A drag chain brings cables and hoses to the lathe's lower saddle. We need the piece that tows the chain's end and shelters the lines from falling chips and coolant. The saddle travels 840 mm at 30 m/min; the chain weighs about 3 kg without its lines.

Measure from the spindle line: x along it, u up the 45° slope, w square off the slope. The piece starts on the saddle's side plate and is welded to it. The plate's outer face is at x = 670, and it reaches u −240 and w −178. The chain's end plate lies against the plane u = −250, from x 1,065 to 1,105 and w −322 to −188. Its two M6 bolts are at x 1,085, w −221 and −289. The chain is 52 mm deep, toward lower u.

The lines turn off toward lower u at about x = 760. A hood passes above with its foot at w −172, and a fixed guide lies below at w −335. Yearly need: 40.

One angle does both jobs: its side tows the chain and its roof covers the lines. It is laser-cut from 3 mm stainless 304 and folded once. It is 435 mm long, from the saddle's side plate to the end of the chain's end plate.

The side's inner face lies at u = −250, so the chain's end plate bolts straight onto it. Two M6 threads are tapped there, three turns each in 3 mm. The pull runs along the sheet, where it is stiffest.

The roof is 133 mm wide, so it reaches well past the 52 mm depth of the chain. Its top at w −178 stays 6 mm under the passing hood, and its underside is about 6 mm above the chain's end plate. The side ends at w −315, 20 mm above the fixed guide.

The side toward lower u stays open, since the lines turn out there. The bottom is open too.

The model, in FreeCAD:

```python
"""Tow duct. From the lower saddle's cheek to the Z2 chain's free end; its roof keeps the chips off the lines."""

import math
import FreeCAD as App
import Part
from FreeCAD import Vector

SHEET = 2
PLATE = 3
FAR_CHEEK_X = 668
LOWER_APRON = [(-954, -400), (-954, -178), (-718, -178)]
CHAIN_END = (40, 4)  # length and thickness of a chain's end plate

# The Z2 chain, about the centre of its bend
chain = Vector(1495, -455, -255)
free, width, height, radius = 430, 135, 52, 175
end_seat = radius + height / 2 + CHAIN_END[1]
end, u, w = chain.x + CHAIN_END[0] - free, chain.y + end_seat, chain.z

# Sheet folded along a line, with an inside radius of one thickness
start = FAR_CHEEK_X + SHEET
top = LOWER_APRON[1][1]
side = u + PLATE
inside, outside = PLATE, 2 * PLATE
by, bz = side - outside, top - outside  # centre of the bend


def point(y, z):
    return Vector(start, y, z)


def bend(r):
    s = r * math.sin(math.radians(45))
    return Part.Arc(point(by, bz + r), point(by + s, bz + s), point(by + r, bz)).toShape()


section = Part.Wire([
    Part.makeLine(point(u - 130, top), point(by, top)),
    bend(outside),
    Part.makeLine(point(side, bz), point(side, w - 60)),
    Part.makeLine(point(side, w - 60), point(u, w - 60)),
    Part.makeLine(point(u, w - 60), point(u, bz)),
    bend(inside),
    Part.makeLine(point(by, top - PLATE), point(u - 130, top - PLATE)),
    Part.makeLine(point(u - 130, top - PLATE), point(u - 130, top)),
])
duct = Part.Face(section).extrude(Vector(end - start, 0, 0))

# Tapped holes for the two M6 bolts that come with the chain's end
d = 6
holes = [
    Part.makeCylinder(d / 2, PLATE + 2, Vector(end - CHAIN_END[0] / 2, u - 1, z), Vector(0, 1, 0))
    for z in (w - width / 4, w + width / 4)
]

result = duct.cut(holes)
Part.show(result)
```
